Design the clip that keeps a smartphone against the backrest of a small robot. Take the phone's back as the zero plane, and the phone's centre line as the middle.

The phone is 62.1 mm wide and 12.3 thick; others down to 9 mm should be held as well. The clip mounts on a flat face 4.4 mm from the zero plane, on the side away from the phone, on two M2 threads at 23 mm either side of the middle. On that face it has 4.4 mm above and below the line of the threads; the backrest's top edge is the upper limit. It must reach round both sides of the phone to the screen, and leave room beside it for a lead 2.2 mm thick.

Pupils slide the phone in from above and pull it out by hand, many times a day. Its back is rounded toward the foot. A hard start throws a 150 g phone back with about 1 N. Indoor use, 300 clips a year.

The clip is a spring that stays bent for as long as a phone is in, so it is acetal, which keeps its spring better than ABS. A strip 1.6 mm thick and 8.4 high is cut from sheet by laser and curled hot, which needs only a form to bend over. The laser leaves square edges, so the strip's long edges are scraped to a 0.6 mm radius before it is curled.

Each end turns through 185° on a 9.6 mm radius and runs back over the screen to 16 mm from the middle. The inside of the loop reaches 38 mm out. The phone ends at 31, so 7 mm remain for the lead.

The shape is that with the phone in place. The strip is curled 14° further, so that its free tips stand 7.4 mm from the zero plane and still press on a 9 mm phone. I estimate 3 N per tip on the thick phone and 1 N on the thin one, to be tested. The phone goes in with its foot held close to the backrest's top edge: as its rounded back rides over that edge, the phone wedges the tips open.

The tips are rounded. Two 2.4 mm holes take the screws.

The part in build123d (millimetres):

```python
"""Holder band."""

import math
from build123d import *

REST_HEAD = 4.4
BAND_T, BAND_H, BAND_X, BAND_LOOP, BAND_TURN, BAND_TIP_X, BAND_SCREW_X = 1.6, 8.4, 29.2, 9.6, 185, 16, 23
CLEAR_D = 2.4
BAND_TAIL = (BAND_X + BAND_LOOP * math.sin(math.radians(BAND_TURN)) - BAND_TIP_X) / -math.cos(math.radians(BAND_TURN))  # the straight from loop to tip

front = -REST_HEAD - BAND_T / 2
with BuildLine() as path:
    Line((0, front), (BAND_X, front))
    loop = CenterArc((BAND_X, front + BAND_LOOP), BAND_LOOP, -90, BAND_TURN)
    tail = PolarLine(loop @ 1, BAND_TAIL, BAND_TURN)
with BuildPart() as band:
    with BuildSketch(Plane.YZ):
        with Locations((front, 0)):
            RectangleRounded(BAND_T, BAND_H, 0.6)
    sweep(path=path.wire())
    with BuildSketch(Plane(tail @ 1, x_dir=tail % 1, z_dir=(tail % 1).cross(Vector(0, 0, 1)))):  # rounds the tip
        Rectangle(BAND_H, 2 * BAND_H)
        with Locations((-BAND_H / 2 - 0.1, 0)):
            Circle(BAND_H / 2 + 0.05, mode=Mode.SUBTRACT)
    extrude(amount=BAND_T, both=True, mode=Mode.SUBTRACT)
    with Locations(Location((BAND_SCREW_X, front, 0), (90, 0, 0))):
        Cylinder(CLEAR_D / 2, 2 * BAND_T, mode=Mode.SUBTRACT)
    mirror(about=Plane.YZ)

result = band.part
```
